This part carries the force of a hydraulic cylinder that moves the dipper of a rock breaker arm. The cylinder has a 150 mm bore, 865 mm of stroke and 1,550 mm between pins when closed, and works at up to 210 bar: 371 kN pushing and 206 kN pulling. The gland's bore and the piston's 20 mm deep recess are both 100 mm. An M30 x 2 screw clamps the piston on. At the other end an eye is welded on, with a 29.8 mm spigot 12 mm long and its own weld cone; the face it meets is 1,100 mm from the floor of the piston's recess. Rock dust and rain reach the sliding surface. 60 are made a year.

The danger is buckling at full stroke, 2,415 mm between pins. Taken as a plain bar over that whole length, a 100 mm rod buckles at π² x 206,000 x 4.9 x 10⁶ / 2,415² = 1,700 kN, more than four times the push.

I saw C45 bar to 1,100 mm. It takes induction hardening, and with preheating it can still be welded to the eye. After that weld the surface is ground undersize, hard-chromed against grit and rust, and finished to 99.85 mm over the chrome.

The piston's end has a 7 mm long lead-in, 2.5 mm deep, because the seals are pushed on over it. Its M30 x 2 thread is 60 mm deep, twice the diameter; a 206 kN pull puts about 330 MPa on the screw, which calls for a high-strength one.

The eye's end stays flat, since the eye's cone already forms the groove. A 30 mm hole, 14 mm deep, centres the spigot while it is welded.

The model, in build123d:

```python
"""Dipper rod."""

import math
from collections import namedtuple
from functools import cache
from build123d import *

Drilling = namedtuple("Drilling", "at way d depth tap pitch tap_depth reamed", defaults=(0, 0, 0, False))
UP = (0, 0, 1)
DOWN = (0, 0, -1)
PITCH = {6: 1, 10: 1.5, 12: 1.75, 16: 2}
DRILL_POINT = 118
POINT_SLOPE = 1 / math.tan(math.radians(DRILL_POINT / 2))
LEAD = 1
Section = namedtuple("Section", "bore wall rod collar_d collar_l flange screw screws piston bolt cap stop base_neck rod_neck seal")
HEAVY = Section(150, 15, 100, 210, 125, 35, 16, 12, 100, 30, 20, 55, 170, 125, 7.5)
SMALL = Section(110, 10, 56, 150, 95, 22, 10, 10, 60, 24, 82, 10, 80, 85, 5)
Ram = namedtuple("Ram", "section closed stroke tube_clock port_clock feed_end", defaults=(255,))
ROD_RECESS = 20
ROD_PLAY = 0.15
SEAL_LEAD = (2.5, 7)
EYE_R = 80
SWING_EYE_R = 55
Neck = namedtuple("Neck", "shoulder d root spigot length")  # where an eye's turned neck begins, its diameter, the root of its weld, and its spigot
ROD_NECK = Neck(EYE_R + 2, 104, 64, 30, 12)
SWING_NECK = Neck(SWING_EYE_R + 2, 60, 28, 16, 10)
DIPPER_RAM = Ram(HEAVY, 1550, 865, -112, 135)


def half_section(points):
    """The section of a round piece, from (radius, z) points."""
    return Face(Wire.make_polygon([(r, 0, z) for r, z in points]))


def tapped(at, way, size, depth, pitch=None, drilled=None):
    pitch = pitch or PITCH[size]
    return Drilling(at, way, round(size - pitch, 1), drilled or depth + 3 * pitch, size, pitch, depth)


def drill(drillings):
    """Drilled holes with their points; threads are plain, at the major diameter."""
    for h in drillings:
        r = h.d / 2
        mouth = [(h.tap / 2, 0), (h.tap / 2, h.tap_depth), (r, h.tap_depth)] if h.tap else [(r + LEAD, 0), (r, LEAD)] if h.reamed else [(r, 0)]
        points = list(dict.fromkeys([(0, 0), *mouth, (r, h.depth), (0, h.depth + r * POINT_SLOPE)]))
        with Locations(Plane(h.at, z_dir=h.way).location):
            add(Solid.revolve(half_section(points), 360, Axis.Z), mode=Mode.SUBTRACT)


def barrel_z(s):
    return s.base_neck + s.cap


def rod_l(ram):
    s = ram.section
    return ram.closed - s.rod_neck - (barrel_z(s) + s.stop + s.piston - ROD_RECESS)


def spigot_hole(neck, z, way):
    """Centres an eye for its weld."""
    return Drilling((0, 0, z), way, neck.spigot, neck.length + 2)


def rod_holes(ram):
    """For the piston's bolt, and for the eye's spigot."""
    s = ram.section
    return [tapped((0, 0, 0), UP, s.bolt, 2 * s.bolt, 2), spigot_hole(SWING_NECK if s is SMALL else ROD_NECK, rod_l(ram), DOWN)]


def rod_profile(ram):
    """Its lead-in spares the seals that are pushed on over the piston's end."""
    r = (ram.section.rod - ROD_PLAY) / 2
    return [(r - SEAL_LEAD[0], 0), (r, SEAL_LEAD[1]), (r, rod_l(ram))]


def rod(ram):
    with BuildPart() as part:
        revolve(half_section([(0, 0), *rod_profile(ram), (0, rod_l(ram))]), Axis.Z)
        drill(rod_holes(ram))
    return part.part


@cache
def make_dipper_rod():
    return rod(DIPPER_RAM)


result = make_dipper_rod()
```
